A honey stirrer's control box, 228 wide, 160 high and 160 deep, needs its face and sides as one removable part; a tray forms back, top and underside. Datum: the middle of the face's lower edge, x right, y up, z outward. The tray takes M4 screws through its top and underside at x = ±104, z = −35 and −110. Behind the face, a board needs posts at x = ±47, y = 46 and 130. It has a 71.3 × 24.3 display at y = 113, keys at (±12, 62), (±36, 62) and (±22, 38), and lamps at y = 50, x = ±7.5 and ±22.5. A flat panel, 110 wide and 128 high under an uncut film, is glued over all these, centred at y = 80, and keeps water out. The right side holds 22 mm switches at z = −78, y = 38 and 123, the upper one pushed with 150 N. The left takes two M16 glands at y = 130, and cooling air opposite a heat sink at y = 21, z = −92. The box is splashed from above; 200 a year.

Face and sides are one sheet of 1.21 mm 304, laser-cut and folded, so no joint shows at the front. Six 18 mm lips stiffen the upper and lower edges and lap over the tray. The side lips take the eight screws. All lips are folded before the sides.

The top stays free of air openings because splashes fall there. Square-ended lips would still let water in at its two front corners: the side lips would start 19 mm behind the face, and ahead of them a gap 1.6 mm wide and 15 mm long would lie open between the tray's edge and each side. So the upper lips meet in 45° mitres across their 18 mm, which are TIG-welded shut after folding and ground flush inside and out, as the tray lies against them. The lower lips keep square ends, since their gaps are on the underside. Air enters through fifteen 4 × 26 slots low on the left, in line with the heat sink.

The display's opening is 0.6 mm larger than its frame. Keys get 16 × 12 slots and lamps 5.4 mm holes. The board's standoffs are clinched into 4.2 mm holes, so no screw heads stand on the face.

The switches get 22.3 mm holes, and a notch at the lower one keeps the main switch from turning. The glands' holes are 16.2. A 4 mm hole on the left takes an earth stud, since the cover can be removed from the earthed tray.

The model, in CadQuery:

```python
"""Box cover."""

import cadquery as cq

BOX_T = 1.21
BEND = 1.3  # inside radius of every fold, in thicknesses
CLEAR = {2: 2.2, 3: 3.4, 4: 4.5, 5: 5.5, 6: 6.6, 8: 9, 10: 11}
GLAND_HOLE = 16.2
PANEL_HOLE = 22.3
STANDOFF_HOLE = 4.2
BOX_W = 228
BOX_H = 160
BOX_D = 160
LIP = 18
COVER_SCREWS = [(x, z) for x in (-104, 104) for z in (-35, -110)]
INVERTER_AT = (-36, -92)
SLOT_W, SLOT_PITCH, INLET_Y, INLET_L = 4, 7, 21, 26  # air comes in on the left, in line with the heat sink
STOP_AT = (123, -78)
MAIN_AT = (38, -78)
GLANDS_AT = ((130, -45), (130, -85))
BOND_AT = (100, -125)
NOTCH = (3.2, 13)
KEY_SIZE = (16, 12)
LAMP_HOLE = 5.4
LCD_Y = 33
LCD_FRAME = (71.3, 24.3)
TIMER_KEYS = [(x, -18) for x in (-36, -12, 12, 36)] + [(x, -42) for x in (-22, 22)]
TIMER_LAMPS = [(x, -30) for x in (-22.5, -7.5, 7.5, 22.5)]
TIMER_POSTS = [(x, y) for x in (-47, 47) for y in (-34, 50)]

CORNER = (BEND + 1) * BOX_T


def folded(plane, width, depth, t):
    """The section of a sheet folded into a channel, its back centred on the plane's origin and its legs along -y."""
    w, inside = width / 2, BEND * t
    outside = inside + t
    return (
        cq.Workplane(plane)
        .moveTo(-w, -depth)
        .lineTo(-w, -outside)
        .tangentArcPoint((outside, outside))
        .lineTo(w - outside, 0)
        .tangentArcPoint((outside, -outside))
        .lineTo(w, -depth)
        .lineTo(w - t, -depth)
        .lineTo(w - t, -outside)
        .tangentArcPoint((-inside, inside))
        .lineTo(outside - w, -t)
        .tangentArcPoint((-inside, -inside))
        .lineTo(t - w, -depth)
        .close()
    )


def side_wall(side):
    """The outside of the control box's left (-1) or right (1) wall, drawn on in (y, z)."""
    return cq.Workplane("YZ", origin=(side * BOX_W / 2, 0, 0))


# face and sides
cover = folded(cq.Plane.named("XZ", (0, BOX_H - CORNER, 0)), BOX_W, BOX_D, BOX_T).extrude(BOX_H - 2 * CORNER)

# lips of the face
cover = cover.union(
    folded(cq.Plane.named("YZ", (0, BOX_H / 2, 0)), BOX_H, LIP, BOX_T).extrude(BOX_W / 2 - CORNER, both=True)
)

# lips of the sides
for s in (-1, 1):
    plane = cq.Plane(origin=(s * BOX_W / 2, BOX_H / 2, -BOX_D), xDir=(0, -s, 0), normal=(0, 0, 1))
    cover = cover.union(folded(plane, BOX_H, LIP, BOX_T).extrude(BOX_D - CORNER))

# the upper lips' mitres are welded shut and ground flush; the weld fills and rounds each corner
corner = cq.Workplane("XY", origin=(BOX_W / 2 - CORNER, BOX_H - CORNER, -CORNER)).sphere(
    CORNER, angle1=0, angle2=90, angle3=90
)
cover = cover.union(corner).union(corner.mirror("YZ"))

# the lower lips end square, 1 apart; the gap's corners are given inward from the side, and in z
LOWER_GAP = [(CORNER + 1, LIP), (-LIP, LIP), (-LIP, -LIP - 1), (LIP, -LIP - 1), (LIP, -LIP), (CORNER + 1, -LIP)]
for s in (-1, 1):
    cover = cover.cut(
        cq.Workplane("XZ", origin=(0, CORNER, 0))
        .polyline([(s * (BOX_W / 2 - x), z) for x, z in LOWER_GAP])
        .close()
        .extrude(2 * CORNER)
    )

# display, keys, lamps and posts of the timer
cover = cover.cut(
    cq.Workplane("XY", origin=(0, BOX_H / 2, 0))
    .moveTo(0, LCD_Y)
    .rect(LCD_FRAME[0] + 0.6, LCD_FRAME[1] + 0.6)
    .pushPoints(TIMER_KEYS)
    .slot2D(*KEY_SIZE)
    .pushPoints(TIMER_LAMPS)
    .circle(LAMP_HOLE / 2)
    .pushPoints(TIMER_POSTS)
    .circle(STANDOFF_HOLE / 2)
    .extrude(-BOX_T)
)

# holes in the side walls
for side, places, d in ((1, (STOP_AT, MAIN_AT), PANEL_HOLE), (-1, GLANDS_AT, GLAND_HOLE), (-1, (BOND_AT,), 4)):
    cover = cover.cut(side_wall(side).pushPoints(places).circle(d / 2).extrude(-side * BOX_T))

# cover screws, through the underside and the top
cover = cover.cut(cq.Workplane("XZ").pushPoints(COVER_SCREWS).circle(CLEAR[4] / 2).extrude(-BOX_H))

# keeps the main switch from turning
cover = cover.cut(
    side_wall(1).moveTo(MAIN_AT[0] + NOTCH[1] / 2, MAIN_AT[1]).rect(NOTCH[1], NOTCH[0]).extrude(-BOX_T)
)

# air inlet
cover = cover.cut(
    side_wall(-1)
    .center(INLET_Y, INVERTER_AT[1])
    .rarray(1, SLOT_PITCH, 1, 15)
    .slot2D(INLET_L, SLOT_W)
    .extrude(BOX_T)
)

result = cover
```
